When a jib's outer link swings open, a lever on its pivot runs against a fixed plug. We need the spring element between them.

The lever holds it in a curved trough on radius 124 about the pivot. The trough is 37 wide and, under its cover, 21 high. Its closed end lies 32° behind the element's nose, and its mouth 9° behind, so about 19 mm stand free. Two M4 cover screws cross the trough at 17 and 27°. The plug is 20 across, on radius 131.

The loaded link arrives with 40 J, and the steel should not meet. The element must stay in place without glue and be replaceable by hand. Dusty hall, room temperature. We build 40 jibs a year, one element in each.

Taking 40 J in less than 19 mm asks for about 2.1 kN on average, and more at the end, in a small space. Polyurethane of 95 Shore A does that; I estimate 72 J before the mouth is reached, to be tested.

The body is an arc 30 wide, 16 thick and 69 long. Pressed in by 19 mm, it keeps its volume and swells to about 35 × 19, which still fits the 37 × 21 room. A body that filled the trough from the start would jam.

The heel is 37.6 wide, so the trough's walls pinch it and no glue is needed. The cover screws pass through 5 mm slots. The one at 17° is longer than the one at 27°, because the material slides further nearer the nose. Forty a year don't pay for a mould, so it is milled from sheet. The flat shape with upright sides suits that.

The part in FreeCAD (millimetres):

```python
"""Lever buffer."""

import math
import FreeCAD as App
import Part
from FreeCAD import Vector

PAD_W = 30
PAD_T = 16
PAD_CORNER = 4
PAD_SLOT_W = 5                      # a cover's two screws hold the buffer in, and it slides past them
HEEL_GRIP, HEEL_BLEND = 0.3, 3.5    # its heel, which doesn't slide, is pressed between the trough's walls and keeps it centred on the floor
TROUGH_CORNER = 6.5
LEVER_PAD_R, LEVER_PAD_SPAN, LEVER_PAD_OUT = 124, 32, 9  # its span, and how far it stands out, in degrees
POCKET_W = 37
LEVER_COVER_ANGLES = (17, 27)


def polar(r, angle):
    return Vector(r * math.cos(math.radians(angle)), r * math.sin(math.radians(angle)), 0)


def prism(*curves):
    """A closed outline on the floor, raised to the buffer's thickness."""
    wire = Part.Wire([curve.toShape() for curve in curves])
    return Part.Face(wire).extrude(Vector(0, 0, PAD_T))


def band(r, wide, start, end, round_ends=False):
    """A curved strip round the origin, on the middle radius r, between two angles."""
    ro, ri = r + wide / 2, r - wide / 2
    middle = (start + end) / 2
    outer = Part.Arc(polar(ro, start), polar(ro, middle), polar(ro, end))
    inner = Part.Arc(polar(ri, end), polar(ri, middle), polar(ri, start))
    if round_ends:
        end_tip = polar(r, end) + polar(wide / 2, end + 90)
        start_tip = polar(r, start) + polar(wide / 2, start - 90)
        end_cap = Part.Arc(polar(ro, end), end_tip, polar(ri, end))
        start_cap = Part.Arc(polar(ri, start), start_tip, polar(ro, start))
    else:
        end_cap = Part.LineSegment(polar(ro, end), polar(ri, end))
        start_cap = Part.LineSegment(polar(ri, start), polar(ro, start))
    return prism(outer, end_cap, inner, start_cap)


def slot(length, wide):
    """A straight slot along x, centred on the origin."""
    h = wide / 2
    x = length / 2 - h
    return prism(
        Part.LineSegment(Vector(-x, -h, 0), Vector(x, -h, 0)),
        Part.Arc(Vector(x, -h, 0), Vector(x + h, 0, 0), Vector(x, h, 0)),
        Part.LineSegment(Vector(x, h, 0), Vector(-x, h, 0)),
        Part.Arc(Vector(-x, h, 0), Vector(-x - h, 0, 0), Vector(-x, -h, 0)),
    )


def nearest(solid, *points):
    """The upright edge nearest to each point of the floor."""
    upright = [e for e in solid.Edges if e.BoundBox.ZLength > PAD_T / 2]
    middle = Vector(0, 0, PAD_T / 2)
    return [min(upright, key=lambda e: e.CenterOfMass.distanceToPoint(p + middle)) for p in points]


def pad_blank(r, trough_w, back, mouth, screws):
    """A buffer from its nose at 0 deg to its back. Each screw's slot is as long as the buffer slides there when the nose is pressed in to the mouth."""
    corner = math.degrees(math.asin(TROUGH_CORNER / r))
    heel = slot(trough_w + 2 * HEEL_GRIP, 2 * TROUGH_CORNER)
    heel.Placement = App.Placement(polar(r, back - corner), App.Rotation(Vector(0, 0, 1), back))

    # the strip ends inside the heel
    blank = band(r, PAD_W, 0, back - corner).fuse(heel).removeSplitter()
    blank = blank.makeFillet(PAD_CORNER, nearest(blank, *[polar(r + way * PAD_W / 2, 0) for way in (-1, 1)]))
    blank = blank.makeFillet(HEEL_BLEND, nearest(blank, *[polar(r + way * PAD_W / 2, back - 2 * corner) for way in (-1, 1)]))

    for angle in screws:
        slide = (angle - back) * mouth / (back - mouth)
        blank = blank.cut(band(r, PAD_SLOT_W, *sorted((angle, angle + slide)), round_ends=True))
    return blank


def lever_buffer_blank():
    return pad_blank(LEVER_PAD_R, POCKET_W, LEVER_PAD_SPAN, LEVER_PAD_OUT, LEVER_COVER_ANGLES)


result = lever_buffer_blank()
Part.show(result)
```
